Design the closed body of a small tracked vehicle that also flies; two are needed a year. Taking the vehicle's middle and the ground as datum, four 30 mm tubes cross it 295 mm fore and aft, at heights of 180 and 345 mm, and eight propellers sweep a 279 mm radius about axes 395 mm out and 295 mm fore and aft, at heights of 220 and 305 mm. Two equipment racks, 148 mm wide and 217 mm long, go in from above and slide to the ends until their floors lie 161 mm up; a hand tool must then reach clamp screws over the tubes, up to 46 mm either side of the middle. Batteries of 6.5 kg rest on its floor through four 10 mm feet, at three times their weight in a landing. Two fans, 196 mm fore and aft, draw air in through its floor, and the air leaves 281 mm fore and aft; a 50 mm filter guard covers each of these four places. A camera looks out of the nose 180 mm up, a rangefinder looks down through the floor 315 mm aft, and a 22 mm stop button sits in the tail 255 mm up. It meets rain, mud and dust.

Seams would be leak paths, and two bodies a year cannot pay for an injection tool. I therefore mould it in one hollow piece of PA6 by rotational moulding, with an even 3 mm wall, and cut the openings afterwards.

The propeller circles leave 790 − 558 = 232 mm between them, so the body narrows to a 182 mm waist. Sockets reach 152 mm out along each tube and blend into the sides with large radii, which suits the even wall. Their 30.4 mm bores leave 0.2 mm all round for adhesive.

The middle hatchway is 152 × 270 mm, so a rack passes with 2 mm each side. Two end hatchways of 110 × 118 mm open over the clamp screws. Each has a 1.3 mm deep rebate for a gasket. The belly lies at 153 mm, leaving 5 mm between its inner face and the racks' floors. In a landing each foot presses with 6.5 × 9.81 × 3 / 4 = 48 N, or 0.6 MPa.

The brow stays undrilled above the camera's hole: even two 2.5 mm holes there, 338 mm up, would let in rain and dust, and no part would fill or use them.

The part in build123d (millimetres):

```python
"""Fuselage."""

import math
from build123d import *

STATION = 295  # middle of the vehicle to a pair of cross tubes
UPPER, LOWER = 345, 180  # heights of the cross tubes
TUBE_D = 30
TUBE_L = 708
CLEAR = {2.5: 2.9, 3: 3.4, 4: 4.5}  # clearance holes, ISO 273 medium
HULL = [(153, 74, 70, 325, 0.62), (157, 86, 81, 336, 0.58), (166, 99, 93, 350, 0.53), (178, 105, 98, 361, 0.5), (192, 104, 96, 364, 0.5), (206, 98, 90, 360, 0.52),
        (222, 93, 86, 357, 0.54), (240, 91, 85, 356, 0.54), (258, 91, 85, 356, 0.54), (276, 91, 85, 357, 0.54), (292, 93, 86, 361, 0.54), (305, 99, 88, 374, 0.55),
        (317, 105, 89, 390, 0.56), (332, 108, 89, 398, 0.58), (346, 108, 88, 397, 0.63), (358, 104, 85, 390, 0.72), (366, 98, 81, 379, 0.82), (370, 91, 77, 367, 0.9)]
BELLY, DECK = HULL[0][0], HULL[-1][0]
HULL_STRAIGHT = 240  # the sides begin to turn in here
WALL = 3
SOCKET = [(50, 56, 24.6, 12), (95, 34, 23.4, 2), (125, 23.5, 21.2, 0), (152, 19.5, 19.5, 0)]  # x, half length, half height, and shift toward midships
SOCKET_END, SOCKET_BLEND, SOCKET_BORE = SOCKET[-1][0], 36, TUBE_D + 0.4
VENT, VENT_PITCH, VENTS, OUTLET_Y = (34, 4), 8, 5, 281  # slots in the belly
LOUVRE_BOLT = 20
END_HATCH, END_HATCH_Y, END_OPENING = (136, 144), 287, (110, 118)
MID_OPENING = (152, 270)
HATCH_R = 7
HATCH_SCREWS = [(i * (END_HATCH[0] / 2 - 4.5), j * (END_HATCH[1] / 2 - 4.5)) for i in (-1, 0, 1) for j in (-1, 0, 1) if i or j]
GASKET_W = 3
REBATE = 1.3
LATCH_X, LATCH_Y, LATCH_REACH = 48, 136, 11.6  # lever pivots; pivot to hook
CATCH_HOLES = [(7, -4.25), (7, 4.25)]
INSERT_HOLE = 3.5
LENS_HOLE = 5
LENS_Z = 180
STOP_Z = 255
STOP_FACE = 357
STOP_SEAT = 36
STOP_HOLE = 22.5
END_HOLES = [(-1, 0, LENS_Z, LENS_HOLE), (1, 0, STOP_Z, STOP_HOLE)]  # end, x, z, diameter
BAY_Y = 196
RANGER_Y, RANGER_WINDOW, CAMERA_Y = 315, (20, 9), 316.5
RANGER = ((40, 16, 14), [(0, RANGER_Y)], [(-16, 0), (16, 0)])
CAMERA = ((30, 12, 32), [(0, -CAMERA_Y)], [(-10, 0), (10, 0)])
UP = (Align.CENTER, Align.CENTER, Align.MIN)
DOWN = (Align.CENTER, Align.CENTER, Align.MAX)
BOTH = (-1, 1)


def mirrored(x, y):
    return [(i * x, j * y) for i in BOTH for j in BOTH]


def holes_of(*boxes):
    return [(x + u, y + v) for _, places, holes in boxes for x, y in places for u, v in holes]


def waterline(z, half, tip, nose, square):
    """Half of the fuselage's plan at one height: straight sides that sweep round the nose."""
    side = [(half, HULL_STRAIGHT * k / 3, z) for k in range(4)] + [(tip, HULL_STRAIGHT + square * (nose - HULL_STRAIGHT), z), (square * tip, nose, z)]
    poles = side + [(0, nose, z)] + [(-x, y, z) for x, y, _ in side[::-1]]
    spans = len(poles) - 3
    return Face(Wire([Edge.make_bspline(poles, [0] * 3 + list(range(spans + 1)) + [spans] * 3, 3), Edge.make_line(poles[-1], poles[0])]))


def hull_rows(inset):
    """The rows of the fuselage, each moved in square to the skin."""
    rows = [(BELLY + inset, *(size - inset / 4 for size in HULL[0][1:4]), HULL[0][4])]
    for below, row, above in zip(HULL, HULL[1:], HULL[2:]):
        leans = [math.atan2(above[k] - below[k], above[0] - below[0]) for k in (1, 2, 3)]
        rise = inset * math.sin(leans[0])
        rows.append((row[0] + rise, *(size - inset / math.cos(lean) + rise * math.tan(lean) for size, lean in zip(row[1:4], leans)), row[4]))
    return rows + [(DECK - inset, *(size - inset / 4 for size in HULL[-1][1:4]), HULL[-1][4])]


def hull_form(inset=0):
    """The fuselage's outside as one solid, or with an inset the room within it: one quarter, mirrored twice."""
    with BuildPart() as sockets:
        for z, seam in ((UPPER, -1), (LOWER, 1)):
            for x, long, high, shift in SOCKET:
                with BuildSketch(Plane((x - inset * (x == SOCKET_END), STATION - shift, z), x_dir=(0, 0, seam), z_dir=(1, 0, 0))):
                    Ellipse(high - inset, long - inset)
            loft()
    with BuildPart() as form:
        loft([waterline(*row) for row in hull_rows(inset)])
        add(sockets.part)
        fillet(form.edges(Select.NEW), SOCKET_BLEND + inset)
        split(bisect_by=Plane.YZ)
        mirror(about=Plane.YZ)
        mirror(about=Plane.XZ)
        with Locations(Plane((0, STOP_FACE - inset, STOP_Z), z_dir=(0, 1, 0))):  # flat seat for the stop button
            Cone(STOP_SEAT - inset / 4, STOP_SEAT / 2 - inset / 4, 10, align=DOWN)
    return form.part


def opening_outline(size, grow=0):
    with BuildSketch() as outline:
        RectangleRounded(size[0] + 2 * grow, size[1] + 2 * grow, HATCH_R + grow)
    return outline.sketch


HATCHWAYS = [(-END_HATCH_Y, END_OPENING), (0, MID_OPENING), (END_HATCH_Y, END_OPENING)]
VENTS_Y = [end * y for end in BOTH for y in (BAY_Y, OUTLET_Y)]
VENT_SLOTS = [((k - (VENTS - 1) / 2) * VENT_PITCH, y) for y in VENTS_Y for k in range(VENTS)]
LOUVRES, LOUVRE_HOLES = [Pos(0, y, BELLY) * Rot(180, 0, 0) for y in VENTS_Y], [(side * LOUVRE_BOLT, side * LOUVRE_BOLT) for side in BOTH]
LOUVRE_SCREWS = [louvre * Pos(hole) for louvre in LOUVRES for hole in LOUVRE_HOLES]
CATCHES = [Pos(x, y, DECK) * Rot(0, 0, math.copysign(90, y)) for x, y in mirrored(LATCH_X, LATCH_Y + LATCH_REACH)]
CATCH_SCREWS = [catch * Pos(hole) for catch in CATCHES for hole in CATCH_HOLES]
INSERTS = [Pos(x, end * END_HATCH_Y + y, DECK) for end in BOTH for x, y in HATCH_SCREWS] + CATCH_SCREWS

skin, room, through = hull_form(), hull_form(WALL), WALL + 1
with BuildPart() as shell:
    add(skin)
    add(room, mode=Mode.SUBTRACT)
    for y, size in HATCHWAYS:  # each with a rebate for its gasket
        extrude(Pos(0, y, DECK) * opening_outline(size), -through, mode=Mode.SUBTRACT)
        extrude(Pos(0, y, DECK) * opening_outline(size, GASKET_W + 1), -REBATE, mode=Mode.SUBTRACT)
    with Locations(*[(0, end * STATION, z) for end in BOTH for z in (UPPER, LOWER)]):
        Cylinder(SOCKET_BORE / 2, TUBE_L, rotation=(0, 90, 0), mode=Mode.SUBTRACT)
    with Locations(*INSERTS, *LOUVRE_SCREWS):
        Hole(INSERT_HOLE / 2, through)
    with BuildSketch(Plane.XY.offset(BELLY)):  # air in under the fans and out under the tubes; the rangefinder's window, its screws and the camera's
        with Locations(*VENT_SLOTS):
            SlotOverall(*VENT, rotation=90)
        with Locations((0, RANGER_Y)):
            SlotOverall(*RANGER_WINDOW)
        with Locations(*holes_of(CAMERA, RANGER)):
            Circle(CLEAR[3] / 2)
    extrude(amount=through, mode=Mode.SUBTRACT)
    for end, x, z, d in END_HOLES:
        with Locations(Plane((x, end * STATION, z), z_dir=(0, end, 0))):
            Cylinder(d / 2, 120, align=UP, mode=Mode.SUBTRACT)

result = shell.part
```
